A cleanroom air shower's door leaf, 45 mm thick, is a bonded sandwich, and this piece is its chamber face; 240 are needed a year. It closes an outer pan of 789.4 x 1972.4 mm inside, whose flanges end 1.6 mm short of the chamber face, over a paper honeycomb core; from the leaf's middle (latch side positive) and the floor, the window is 400 x 585 mm centred at 0/1417, two M8 pull bolts pass at 332/1123 and 332/1373, a lock armature has its M8 screw at 240/1936.5 and two 4 mm pins 65 mm to each side, and a floor seal has M5 screws at -320, 0 and 320, 50 up. Hinges sit at heights of 157, 912, 1667 and 1840, with plates inside the pan's edge that come within 13.4 mm of the chamber face; the lock can pull with 2700 N, the face is wiped with isopropanol, and a light leaf is wanted.

In a bonded sandwich the core keeps the faces flat, so they can be thin. I use 0.8 mm DC01, laser cut and folded. With its flanges the face weighs about 1.377 m² x 0.8 x 7.85 = 8.6 kg; 1.2 mm would add 4.3 kg to each leaf.

It is a shallow tray of 787.8 x 1970.8 mm, which leaves 0.8 mm all round inside the outer pan. Two powder coats take about 0.14 mm of that, and adhesive fills the rest. The flanges are 12 mm deep. That gives the glue a lap of 10.4 mm and still ends 1.4 mm short of the hinge plates.

The bolt holes are 9 mm, those for the seal's screws 5.5. The pin holes are only 4.5 mm, so that they keep the armature from turning. Sheet of 0.8 mm is thinner than one pitch of an M8 thread, so a tapped plate goes behind it before coating and takes the lock's 2700 N. The seal's three M5 screws need tapped plates behind the sheet too, 5 mm thick.

The hinge-side flange runs unbroken past the hinges, since it clears their plates. Notches there, cut 2 mm into the face's edge, would let isopropanol into the paper core. The tray's four corners are open, 1.6 mm square, and lead to the core too, so they are filled flush with the lap's adhesive when the leaf is bonded. The tapped plates and the adhesive are pieces of their own; the model shows the bare sheet.

The model, in FreeCAD:

```python
"""Inner skin. Nests in the outer skin, with room all round for both coats and the adhesive"""

import math

import FreeCAD as App
import Part
from FreeCAD import Vector

WIDTH, HEIGHT = 1700, 2140
CABINET_W, ROOF_H = 450, 150
CABINET_H = HEIGHT - ROOF_H
WALL_X = WIDTH / 2 - CABINET_W  # the chamber's wall
CLEAR = {3: 3.4, 4: 4.5, 5: 5.5, 6: 6.6, 8: 9}


def grid(us, vs):
    return [(u, v) for v in vs for u in us]


def row(count, pitch, middle=0):
    return [middle + (k - (count - 1) / 2) * pitch for k in range(count)]


DOOR_GAP, DOOR_BOTTOM, DOOR_TOP = 4.5, 12, 1986
DOOR_W, DOOR_H = 2 * (WALL_X - DOOR_GAP), DOOR_TOP - DOOR_BOTTOM
DOOR_Z = DOOR_BOTTOM + DOOR_H / 2
DOOR_SKIN = 0.8
SKIN_LAP = 12
BOND_LINE = 0.8
INNER_W, INNER_H = (size - 2 * (DOOR_SKIN + BOND_LINE) for size in (DOOR_W, DOOR_H))
DROP_H = 30
DROP_FIN = 16
DROP_SCREWS = grid(row(3, 320), [DOOR_BOTTOM + DROP_H + DROP_FIN / 2])
WINDOW_W = 400
WINDOW_H = 585
WINDOW_Z = 1417
PULL_X = 332
PULL_Z = 1248
PULL_CENTRES = 250
PULL_FEET = grid([PULL_X], row(2, PULL_CENTRES, PULL_Z))
LOCK_X = 240
LOCK_H = 47
ARMATURE_PINS = row(2, 130)
LINTEL_H = 30
CEILING_Z = CABINET_H - LINTEL_H
LOCK_Z = CEILING_Z - LOCK_H / 2


def drill(places, diameter, depth=10):
    """Cutters for holes at places (x, y), so deep to each side of z = 0."""
    return [Part.makeCylinder(diameter / 2, 2 * depth, Vector(x, y, -depth)) for x, y in places]


def cut_out(length, width, height, centre):
    """Cutter for a rectangular opening, by its sizes along x, y and z."""
    return Part.makeBox(length, width, height, centre - Vector(length, width, height) / 2)


def flange(start, end, depth, gauge):
    """A flange folded up beyond the edge from start to end, with the flat to its left; inside radius of one gauge."""
    along = end - start
    out = Vector(along.y, -along.x, 0).normalize()

    def at(u, z):
        return start + out * u + Vector(0, 0, z)

    bend = 2 * gauge  # outside radius
    slant = math.sqrt(0.5)
    section = Part.Wire([
        Part.Arc(at(0, 0), at(bend * slant, bend - bend * slant), at(bend, bend)).toShape(),
        Part.makeLine(at(bend, bend), at(bend, depth)),
        Part.makeLine(at(bend, depth), at(gauge, depth)),
        Part.makeLine(at(gauge, depth), at(gauge, bend)),
        Part.Arc(at(gauge, bend), at(gauge * slant, bend - gauge * slant), at(0, gauge)).toShape(),
        Part.makeLine(at(0, gauge), at(0, 0)),
    ])
    return Part.Face(section).extrude(along)


def pan(length, width, depth, gauge):
    """A tray with four flanges, by its outside sizes."""
    x, y = length / 2 - 2 * gauge, width / 2 - 2 * gauge
    corners = [Vector(-x, -y, 0), Vector(x, -y, 0), Vector(x, y, 0), Vector(-x, y, 0)]
    flat = Part.makeBox(2 * x, 2 * y, gauge, corners[0])
    flanges = [flange(start, end, depth, gauge) for start, end in zip(corners, corners[1:] + corners[:1])]
    return flat.multiFuse(flanges).removeSplitter()


skin = pan(INNER_W, INNER_H, SKIN_LAP, DOOR_SKIN).translated(Vector(0, DOOR_Z, 0))  # its open corners are filled with adhesive when the leaf is bonded
cutters = [cut_out(WINDOW_W, WINDOW_H, 20, Vector(0, WINDOW_Z, 0))]
cutters += drill([*PULL_FEET, (LOCK_X, LOCK_Z)], CLEAR[8])
cutters += drill([(LOCK_X + x, LOCK_Z) for x in ARMATURE_PINS], CLEAR[4])
cutters += drill(DROP_SCREWS, CLEAR[5])

result = skin.cut(cutters).removeSplitter()
Part.show(result)
```
